Design the left side of a tractor's tipping hood; 20 a year, opened by hand.

Datum: the lower left corner of the hood's centre panel; distances go back, up and outward. That panel's edge, to be welded to yours, runs 0, 0, 0 – 185, 674, 0 – 656, 940, 111 – 1,884, 940, 111. The side face lies 175 out, just outside the body, whose top is covered down to 517 up. The rear hood's seam slants from 1,533 back at that height to 1,884 at the top. Two 40 mm cross tubes meet the side at 276, 52 and 418, 279.

The front tyre, 686 × 150, is centred at 786, −435, 261. It steers 35° about an upright axis 120 mm inboard, and rocks 10° about the tractor's centre line, 403 below the datum.

A lamp with a 138 mm flange, a 74 mm body and four M5 screws on 112 mm looks forward and outward at 120 up. One M16 range sensor sits beside it, another looks sideways.

The lamp wants a face of its own between front and side. I turn the corner with a flat facet at about 45°, 243 mm wide at the lamp's height, which holds the 138 mm flange and the sensor next to it.

Corner, brow and eaves are all folded from the side face, so the cheek is one sheet with three bends. Only two short mitres remain to be welded shut. The sheet is 1.5 mm DC01, because the hood is lifted by hand; the folds make it stiff, and laser and brake need no special tools.

The lower edge hangs 97 mm below the datum in front, then sweeps up over the wheel to the belt line at 517. With the tyre at full rock and near full lock I estimate only 8 mm between them. That is thin, and has to be tried on the first machine.

The lamp's hole is 78 mm, 4 mm over its body, so the screws place it. The sensors get 16.5 mm holes.

The part in CadQuery (millimetres):

```python
"""Left cheek, in the tractor's axes: x back from the rear axle, y to the right from the centre line, z up from the ground. The brief's datum lies at -2520.6, -263.7, 778, and its outward is -y."""

import math
from itertools import combinations
import cadquery as cq
from cadquery import Vector

CLEAR = {3: 3.4, 4: 4.5, 5: 5.5, 6: 6.6, 8: 9, 10: 11, 12: 13.5, 14: 15.5, 16: 17.5}  # clearance holes by thread
LOOSE = 0.5
HOOD_T, HOOD_BEND, HOOD_Y, ROOF_Y = 1.5, 4, 438.5, 375
ROOF_Z, EAVES_Z, BELT_Z, CHIN_Z = 1718, 1660, 1295, 681
CHEEK_CHIN, CHEEK_BROW, EAVES_X = (-2365, 730), (-2190, 1369), -1845
NOSE_Z, BROW, ROOF_X = 778, (-2336, 1452), -1865
CHEEK_EDGE = [(-2278, CHIN_Z), (-2026, CHIN_Z), (-1891, 790), (-1828, 1068, 160), (-1528, BELT_Z, 200)]
SEAM_X, SEAM_LEAN, SEAM_GAP = -986, 0.83, 4  # at the belt line; run over rise
LAMP_AT = (0.47, 898)
LAMP_D = 74
LAMP_HOLES = (112, 4)
CORNER_SENSOR_AT, SIDE_SENSOR_AT, SENSOR_D = (0.9, 884), (-2052, 883), 16


def trimmed(corners, origin, inward):
    """What is left of a facet on the inward side of a line."""
    left = []
    for a, b in zip(corners, corners[1:] + corners[:1]):
        p, q = (a - origin).dot(inward), (b - origin).dot(inward)
        left += [a] * (p >= 0) + ([a + (b - a) * (p / (p - q))] if p * q < 0 else [])
    return left


def folded(facets, t, radius, mitre=0.2):
    """One sheet folded round facets, the corners of its inner face. Each facet is bent from the first one that it borders; its other borders are open mitres."""
    facets = [[Vector(p) for p in facet] for facet in facets]
    middles = [sum(facet, Vector()) * (1 / len(facet)) for facet in facets]
    inside = sum(middles, Vector()) * (1 / len(middles))
    normals = [(f[1] - f[0]).cross(f[2] - f[1]).normalized() for f in facets]
    normals = [n if n.dot(m - inside) > 0 else n * -1 for n, m in zip(normals, middles)]
    flats, bends = list(facets), {}
    for i, j in combinations(range(len(facets)), 2):
        border = [p for p in facets[i] if any((p - q).Length < 0.01 for q in facets[j])]
        if len(border) == 2:
            along, angle = (border[1] - border[0]).normalized(), normals[i].getAngle(normals[j])
            back = mitre if j in bends else radius * math.tan(angle / 2)
            roots = []
            for k in (i, j):
                inward = normals[k].cross(along)
                inward = inward * math.copysign(1, inward.dot(middles[k] - border[0]))
                flats[k] = trimmed(flats[k], border[0] + inward * back, inward)
                roots.append((k, border[0] + inward * back))
            bends.setdefault(j, (roots, along, angle, border))
    pieces = [
        cq.Solid.extrudeLinear(cq.Wire.makePolygon(flat, close=True), [], normal * t)
        for flat, normal in zip(flats, normals)
    ]
    ends = [p for *_, border in bends.values() for p in border]
    for roots, along, angle, border in bends.values():
        spans = [[(p - root).dot(along) for p in flats[k] if (p - root).cross(along).Length < 0.001] for k, root in roots]
        (i, root), (j, _) = roots
        reliefs = [t * (sum((p - q).Length < 0.01 for q in ends) > 1) for p in border]  # where two bends meet
        a, b = root + along * (max(map(min, spans)) + reliefs[0]), root + along * (min(map(max, spans)) - reliefs[1])
        edge = cq.Wire.makePolygon([a, b, b + normals[i] * t, a + normals[i] * t], close=True)
        centre = root - normals[i] * radius
        pieces.append(cq.Solid.revolve(edge, [], math.degrees(angle), centre, centre + normals[i].cross(normals[j])))
    return cq.Workplane(obj=pieces[0].fuse(*pieces[1:]).clean())


def seam_x(z, way):
    """The slanted seam between the hoods: way -1 is the front hood's edge, 1 the rear hood's."""
    return SEAM_X + SEAM_LEAN * (z - BELT_Z) + way * SEAM_GAP / 2


def nose_corners(side):
    """Chin, brow and eaves on the cheek, and the same three on the centre panel."""
    chin, brow, eaves = (Vector(x, side * HOOD_Y, z) for x, z in (CHEEK_CHIN, CHEEK_BROW, (EAVES_X, EAVES_Z)))
    roof = Vector(ROOF_X, side * ROOF_Y, ROOF_Z)
    normal = (eaves - brow).cross(roof - eaves)
    top = Vector(BROW[0], 0, BROW[1])
    top = top + Vector(0, (brow - top).dot(normal) / normal.y, 0)
    nose = top + (chin - brow) * ((NOSE_Z - top.z) / (chin.z - brow.z))
    return chin, brow, eaves, nose, top, roof


def corner_facet(side, share, z):
    """A place on the outside of the nose's corner facet."""
    chin, brow, _, nose, top, _ = nose_corners(side)
    a, b = (low + (high - low) * ((z - low.z) / (high.z - low.z)) for low, high in ((chin, brow), (nose, top)))
    normal = (b - a).cross(brow - chin).normalized() * side
    return cq.Plane(origin=a + (b - a) * share + normal * HOOD_T, xDir=brow - chin, normal=normal)


side = -1

chin, brow, eaves, nose, top, roof = nose_corners(side)
seam = lambda y, z: (seam_x(z, -1), side * y, z)
on_cheek = lambda x, z: (x, side * HOOD_Y, z)
sheet = folded([[chin, brow, eaves, seam(HOOD_Y, EAVES_Z), seam(HOOD_Y, BELT_Z), on_cheek(CHEEK_EDGE[1][0], CHIN_Z), on_cheek(*CHEEK_EDGE[0])],
                [chin, nose, top, brow], [brow, top, roof, eaves], [eaves, roof, seam(ROOF_Y, ROOF_Z), seam(HOOD_Y, EAVES_Z)]], HOOD_T, HOOD_BEND)

# the lower edge sweeps up over the front wheel
below = (
    cq.Workplane("XZ")
    .polyline([c[:2] for c in CHEEK_EDGE[1:]] + [(0, BELT_Z), (0, 0), (CHEEK_EDGE[1][0], 0)])
    .close()
    .extrude(HOOD_Y + 10, both=True)
)
for x, z, radius in CHEEK_EDGE[3:]:
    below = below.edges(cq.selectors.NearestToPointSelector((x, 0, z))).fillet(radius)

lamp = cq.Workplane(corner_facet(side, *LAMP_AT))
lamp_opening = lamp.circle((LAMP_D + 4) / 2).extrude(5, both=True)
lamp_screws = lamp.polarArray(LAMP_HOLES[0] / 2, 0, 360, LAMP_HOLES[1]).circle(CLEAR[5] / 2).extrude(5, both=True)
corner_sensor = (
    cq.Workplane(corner_facet(side, *CORNER_SENSOR_AT))
    .circle((SENSOR_D + LOOSE) / 2)
    .extrude(5, both=True)
)
side_sensor = (
    cq.Workplane("XZ", origin=(SIDE_SENSOR_AT[0], side * (HOOD_Y + HOOD_T), SIDE_SENSOR_AT[1]))
    .circle((SENSOR_D + LOOSE) / 2)
    .extrude(5, both=True)
)

result = sheet.cut(below).cut(lamp_opening).cut(lamp_screws).cut(corner_sensor).cut(side_sensor)
```
